- Job: lead 380 A for 30 s from a starter battery's end cell to the vehicle's cable.
- Quantity: 400,000 a year, two per battery. One design, unturned, serves both corners.
- Datum: the post's axis, and the plane where the part sits on the plastic lid.
- Post: solid, 10.5 mm across, from below. The joint is permanent, and acid must not creep out past it.
- Cable: M6 lug, on the top face 15 mm above the plane or on the front. An upright bolt stands 28 mm forward and 3.5 mm left; 3.5 N m.
- Nut: one loose M6 block nut, 10 x 10 x 9 mm, serves either direction.
- Room: 16 mm to each side, 36 mm in front, 10 mm behind, 11 mm below. Over the post, 12 mm above.
- First sets are dry, from stocked materials; no lead is stocked. The sizes must also suit battery-grade metal.

Post and cable are 28 mm apart, so one casting combines block, tongue and bushing. Die casting forms the pocket, holes and rings together, which suits 400,000 a year. Zinc is for the dry sets; lead alloy takes the same shape later.

- **Tongue:** 15 x 5 mm, so 380 A / 75 mm² = 5.1 A/mm².
- **Nut pocket:** 10.3 mm square and open to the left. Its walls stop the nut turning and its end stops it under the hole. It takes the nut upright or facing the front.
- **Foot:** 11 x 5 x 7 mm with a cross hole. The lid is moulded round it and into the block's hollow, to take bolt torque off the tongue.
- **Bushing:** a 10.8 mm bore clears the post. In working batteries the post's tip is melted into a cup 13 mm across and 4 mm deep. Three rings, 1 mm proud, lengthen the acid's way along the plastic from 10 to about 14.5 mm.

The part in FreeCAD (millimetres):

```python
"""Terminal.

The origin is the middle of the block, on the plane where the part sits on the lid;
the post's axis stands 28 mm behind it, towards +Y."""

import FreeCAD as App
import Part
from FreeCAD import Vector
from math import radians, tan

HEIGHT = 175
DRAFT, DIE_DRAFT, CORE_DRAFT = 0.5, 1, 2
WALL = 2.5
EDGE_R = 0.8
POCKET_R = 1
ROOT_R = 0.5
PLAY = 0.15  # a side
POST_D = 10.5
DECK_H = 14
LAND = 1
WELL_W = 21
LEDGE = HEIGHT - DECK_H
COVER_FRONT = -37.5
BLOCK_Y = -54
BLOCK_L = 20
BLOCK_W = 15.5
BLOCK_R = 1.2
BOLT_HOLE = 6.4
BOLT_X = -3.5
TONGUE_W = 15
SEAM_W = 1.2
SEAM_H = 0.3
SEAT = 1
TONGUE_T = 5
NUT_ROOM = 10.3
FOOT_L, FOOT_W, FOOT_H, FOOT_Y, KEY_D, KEY_Z = 11, 5, 7, 1, 3.5, -3
BUSH_D, BUSH_H, BUSH_FLARE, RINGS, RING_D, RING_ROOT, RING_TIP, RING_PITCH = 14.5, 10, 3, 3, 16.5, 1.8, 1.2, 3
COLLAR_D = 16
COLLAR_H = 7.5
CUP_D = 13
CUP_H = 4
CORE_L = BLOCK_L / 2 - BOLT_X - NUT_ROOM / 2 - 2 * WALL
CORE_X = BLOCK_L / 2 - WALL - CORE_L / 2
SEAT_Z = LEDGE - SEAT
BLOCK_H = HEIGHT - SEAT_Z
NUT_ROOM_Z = BLOCK_H - WALL - NUT_ROOM / 2
WELL_Y = COVER_FRONT + LAND + WELL_W / 2
POST_Y = WELL_Y - BLOCK_Y  # from the block to the post

X, Y, Z = Vector(1, 0, 0), Vector(0, 1, 0), Vector(0, 0, 1)


def slope(height, angle=DRAFT):
    return height * tan(radians(angle))


def rounded_rectangle(length, width, radius, z=0):
    """Wire centred on the Z axis"""
    x, y = length / 2, width / 2
    cx, cy = x - radius, y - radius
    return Part.Wire([
        Part.makeLine(Vector(-cx, -y, z), Vector(cx, -y, z)),
        Part.makeCircle(radius, Vector(cx, -cy, z), Z, 270, 360),
        Part.makeLine(Vector(x, -cy, z), Vector(x, cy, z)),
        Part.makeCircle(radius, Vector(cx, cy, z), Z, 0, 90),
        Part.makeLine(Vector(cx, y, z), Vector(-cx, y, z)),
        Part.makeCircle(radius, Vector(-cx, cy, z), Z, 90, 180),
        Part.makeLine(Vector(-x, cy, z), Vector(-x, -cy, z)),
        Part.makeCircle(radius, Vector(-cx, -cy, z), Z, 180, 270),
    ])


def drafted_block(length, width, radius, height, angle):
    """Rounded block on the XY plane that narrows upwards"""
    inset = slope(height, angle)
    return Part.makeLoft([
        rounded_rectangle(length, width, radius),
        rounded_rectangle(length - 2 * inset, width - 2 * inset, radius - inset, height),
    ], True, True)


def fillet_top(shape, height, radius):
    return shape.makeFillet(radius, [e for e in shape.Edges if e.CenterOfMass.z > height - 0.01])


def turned(points):
    """Solid of revolution about the Z axis, from (radius, z) points"""
    profile = [Vector(r, 0, z) for r, z in points]
    return Part.Face(Part.makePolygon(profile + profile[:1])).revolve(Vector(), Z, 360)


def nut_pocket(reach=BLOCK_L):
    """Open to the left; its end stops the nut under the hole, and its walls keep the nut from turning."""
    mouth = NUT_ROOM + 2 * slope(reach, DIE_DRAFT)
    room = drafted_block(mouth, mouth, ROOT_R + slope(reach, DIE_DRAFT), reach, DIE_DRAFT)
    room.rotate(Vector(), Y, 90)
    return room.translated(Vector(BOLT_X + NUT_ROOM / 2 - reach, 0, NUT_ROOM_Z))


def terminal_block():
    block = drafted_block(BLOCK_L, BLOCK_W, BLOCK_R, BLOCK_H, DIE_DRAFT)
    return fillet_top(block, BLOCK_H, EDGE_R)


def bushing():
    """The rings lock it in the lid and lengthen the acid's way; the collar lifts the weld off the plastic"""
    points = [(0, -BUSH_H), (BUSH_D / 2, -BUSH_H)]
    for i in range(RINGS):
        z = -BUSH_H / 2 + (i - (RINGS - 1) / 2) * RING_PITCH
        points += [(BUSH_D / 2, z - RING_ROOT / 2), (RING_D / 2, z - RING_TIP / 2),
                   (RING_D / 2, z + RING_TIP / 2), (BUSH_D / 2, z + RING_ROOT / 2)]
    points += [(BUSH_D / 2, 0), (COLLAR_D / 2, 0),
               (COLLAR_D / 2 - slope(COLLAR_H, DIE_DRAFT), COLLAR_H), (0, COLLAR_H)]
    return turned(points)


def bushing_bore():
    """Flared to find the post; the cup at its top holds the weld's pool"""
    bore, floor = POST_D / 2 + PLAY, COLLAR_H - CUP_H
    return turned([(0, -BUSH_H), (bore + slope(BUSH_H + floor, BUSH_FLARE), -BUSH_H), (bore, floor),
                   (CUP_D / 2 - slope(CUP_H, CORE_DRAFT), floor), (CUP_D / 2, COLLAR_H), (0, COLLAR_H)])


def make_terminal():
    """Block, tongue and bushing in one casting."""
    # The tongue to the post, with its seam
    sections = []
    for z in (0, TONGUE_T):
        inset = slope(z, DIE_DRAFT)
        x, y0, y1 = TONGUE_W / 2 - inset, inset, POST_Y - inset
        sections.append(Part.makePolygon([Vector(-x, y0, z), Vector(x, y0, z), Vector(x, y1, z),
                                          Vector(-x, y1, z), Vector(-x, y0, z)]))
    tongue = Part.makeLoft(sections, True, True)
    seam = Part.Face(Part.makePolygon([
        Vector(-SEAM_W / 2, 0, TONGUE_T), Vector(SEAM_W / 2, 0, TONGUE_T),
        Vector(0, 0, TONGUE_T + SEAM_H), Vector(-SEAM_W / 2, 0, TONGUE_T),
    ])).extrude(Vector(0, POST_Y, 0))
    post = Vector(0, POST_Y, 0)

    # A foot, with a hole that the lid's plastic keys through; the heavy end is cored
    foot = drafted_block(FOOT_L, FOOT_W, POCKET_R, FOOT_H, DIE_DRAFT)
    foot.rotate(Vector(), X, 180)
    foot.translate(Vector(BOLT_X, FOOT_Y, 0))
    key_hole = Part.makeCylinder(KEY_D / 2, 2 * FOOT_W, Vector(BOLT_X, -FOOT_W, KEY_Z), Y)
    core_h = BLOCK_H - 2 * WALL
    core = fillet_top(drafted_block(CORE_L, NUT_ROOM, POCKET_R, core_h, CORE_DRAFT), core_h, ROOT_R)
    core.translate(Vector(CORE_X, 0, 0))

    top_hole = Part.makeCylinder(BOLT_HOLE / 2, 4 * WALL, Vector(BOLT_X, 0, BLOCK_H - 2 * WALL))
    front_hole = Part.makeCylinder(BOLT_HOLE / 2, 4 * WALL,
                                   Vector(BOLT_X, -BLOCK_W / 2 - 2 * WALL, NUT_ROOM_Z), Y)

    terminal = terminal_block()
    for solid in (tongue, seam, bushing().translated(post), foot):
        terminal = terminal.fuse(solid)
    terminal = terminal.removeSplitter()
    for room in (bushing_bore().translated(post), nut_pocket(), key_hole, core, top_hole, front_hole):
        terminal = terminal.cut(room)
    return terminal.removeSplitter()


result = make_terminal()
Part.show(result)
```
